A cargo drone of 113 kg stands on two level skid tubes of 25 mm, two feet to each, and a hard landing may put 1.7 kN on one of them. The tube's axis must ride 19 mm above the ground, the tube is straight for 350 mm to each side of its middle and then bends up into two legs, each of which carries a riveted tee and two clamps, and the foot has to stay in place on wet concrete, in mud and in summer sun, yet be replaced by the operator without special tools; the yearly need is 1,200.

The foot is a moulded sleeve of EPDM, which keeps its grip and stands weather. A closed sleeve has to be slid on from the tube's end, at the top of a leg, so the two clamps and the tee there must come off first. The tee's rivets have to be drilled out, which the operator can't do without special tools. So the foot has a slit of 2 mm along its whole length, and is opened over the tube by hand. A stainless hose clip for 25 to 40 mm, bought, draws it shut; its 9 mm band lies in the waist, which is 12 mm wide at the bottom. The clip opens fully, so it too goes round the tube where it is needed, and a plain screwdriver is enough for the change. The bore is 24.4 mm, 0.6 mm less than the tube, so the treads hug the tube beside the clip. Slit and screw are kept off the ground.

Its radius of 19 mm gives the ride height and leaves 6.5 mm of rubber under the tube. It has to be lined up with slit and screw on top, and it can be turned by up to a quarter either way when the underside is worn.

It is 62 mm long, with a waist of 31 mm diameter between two treads. The ends taper to 32 mm, so they are less likely to catch and roll back.

The part in build123d (millimetres):

```python
"""Foot. It is drawn on end: z is the axis of the skid tube, which lies level in use."""

import math
from build123d import *

LEG_D = 25
SKID_Z = 19
FOOT_L = 62
SLIT_W = 2


def round_off(radius, *points):
    """Rounds the corners of the sketch that lie nearest to the points."""
    fillet([min(vertices(), key=lambda v: math.dist((v.X, v.Y), p)) for p in points], radius)


def outline(*corners, mode=Mode.ADD):
    """A polygon in the sketch; a third number is that corner's radius."""
    points = [c[:2] for c in corners]
    if sum(a[0] * b[1] - a[1] * b[0] for a, b in zip(points, points[1:] + points[:1])) < 0:
        points.reverse()
    Polygon(*points, align=None, mode=mode)
    for radius in sorted({c[2] for c in corners if len(c) > 2}):
        round_off(radius, *[c[:2] for c in corners if c[2:] == (radius,)])


FOOT_BORE = LEG_D - 0.6  # less than the skid, so that the treads hug it
FOOT_PROFILE = [(FOOT_BORE / 2, 0), (16, 0), (SKID_Z, 4), (SKID_Z, 30), (15.5, 34), (15.5, 46), (SKID_Z - 0.5, 50), (SKID_Z - 0.5, FOOT_L - 3), (16, FOOT_L), (FOOT_BORE / 2, FOOT_L)]

with BuildPart() as part:
    with BuildSketch(Plane.XZ):
        outline(*FOOT_PROFILE)
    revolve(axis=Axis.Z)
    with Locations((SKID_Z, 0, FOOT_L / 2)):
        Box(2 * SKID_Z, SLIT_W, 2 * FOOT_L, mode=Mode.SUBTRACT)  # the slit, by which it opens over the skid; a hose clip in the waist draws it shut

result = part.part
```
